Two of these hold the battery of a warehouse robot, one on each side, while it slides in and out from the rear. The battery is 96 mm wide and 136 mm high, its top and bottom edges are rounded to 3 mm, and it weighs 5 kg; allow 3 g for floor joints and transport. Measure x from its centre plane and z from its underside, which is also the level of the mounting surface. The M5 threads lie at x = 68 mm, 50 mm apart along the battery. Counted from the middle of that pair, the battery's side plugs begin 59 mm to the rear and must stay free. A post stands at x = 80 mm, and a plate covers everything at z = 148 mm. We need 2,000 a year.

One bent strip can guide the side, hold the top and carry its own foot. I use 3 mm mild steel, laser-cut, bent twice and zinc plated.

The inner faces stand 0.5 mm off the battery's side and top, enough for it to slide without rattling far. A lip reaches 35.5 mm over the top against lifting. The foot ends at x = 76 mm, clear of the post, with two 5.5 mm holes over the threads.

Sideways, 5 kg at 3 g push with 147 N at half height, 68 mm up. That is 10 N m in a section 80 mm long: 10,000/(80 × 3²/6) = 83 MPa, well below the steel's 235.

The length of 80 mm ends 19 mm ahead of the plugs. Both ends are open, so the battery can leave rearward, and a second piece turned round serves the other side.

The model, in build123d:

```python
"""Battery rail."""

from build123d import *

BATTERY = (96, 172, 136)  # width, length, height
RAIL_T = 3
RAIL_W = 80
RAIL_PLAY = 0.5
RAIL_X = BATTERY[0] / 2 + RAIL_PLAY
RAIL_H = BATTERY[2] + RAIL_PLAY
RAIL_FOOT = 76
RAIL_LIP = 36
RAIL_FOLD = [(-RAIL_FOOT, 0), (-RAIL_X, 0), (-RAIL_X, RAIL_H), (RAIL_LIP - RAIL_X, RAIL_H)]
RAIL_SCREWS = [(x, y) for x in (8 - RAIL_FOOT, RAIL_FOOT - 8) for y in (-25, 25)]
CLEAR = {3: 3.4, 4: 4.5, 5: 5.5, 6: 6.6, 8: 9}


def outline(corners):
    """A flat face through corners (x, y) or (x, y, radius)."""
    if sum(a[0] * b[1] - b[0] * a[1] for a, b in zip(corners, [*corners[1:], corners[0]])) < 0:
        corners = corners[::-1]
    face = Face(Wire.make_polygon([c[:2] for c in corners]))
    for x, y, radius in (c for c in corners if len(c) == 3):
        face = face.fillet_2d(radius, [face.vertices().sort_by_distance((x, y, 0))[0]])
    return face


def section(corners):
    """An outline in the XZ plane, to be revolved about z or extruded along y."""
    return Plane.XZ * outline(corners)


def beside(line, distance):
    """The line through these corners, moved to its left."""
    ways = [(Vector(b[:2]) - Vector(a[:2])).normalized() for a, b in zip(line, line[1:])]
    lefts = [Vector(-w.Y, w.X) for w in ways]
    moves = [(a + b) * (distance / (1 + a.dot(b))) for a, b in zip([lefts[0], *lefts], [*lefts, lefts[-1]])]
    return [(c[0] + m.X, c[1] + m.Y) for c, m in zip(line, moves)]


def folded(line, t, radius=None):
    """The section of a bent sheet that lies to the left of the line."""
    near, far, r = list(line), beside(line, t), radius or t
    for k, (a, b, c) in enumerate(zip(line, line[1:], line[2:]), 1):
        left = (b[0] - a[0]) * (c[1] - b[1]) > (b[1] - a[1]) * (c[0] - b[0])
        near[k], far[k] = (*near[k], r + t if left else r), (*far[k], r if left else r + t)
    return section(near + far[::-1])


with BuildPart() as rail:
    extrude(folded(RAIL_FOLD, RAIL_T), RAIL_W / 2, both=True)
    with Locations(*RAIL_SCREWS):
        Hole(CLEAR[5] / 2)

result = rail.part
```
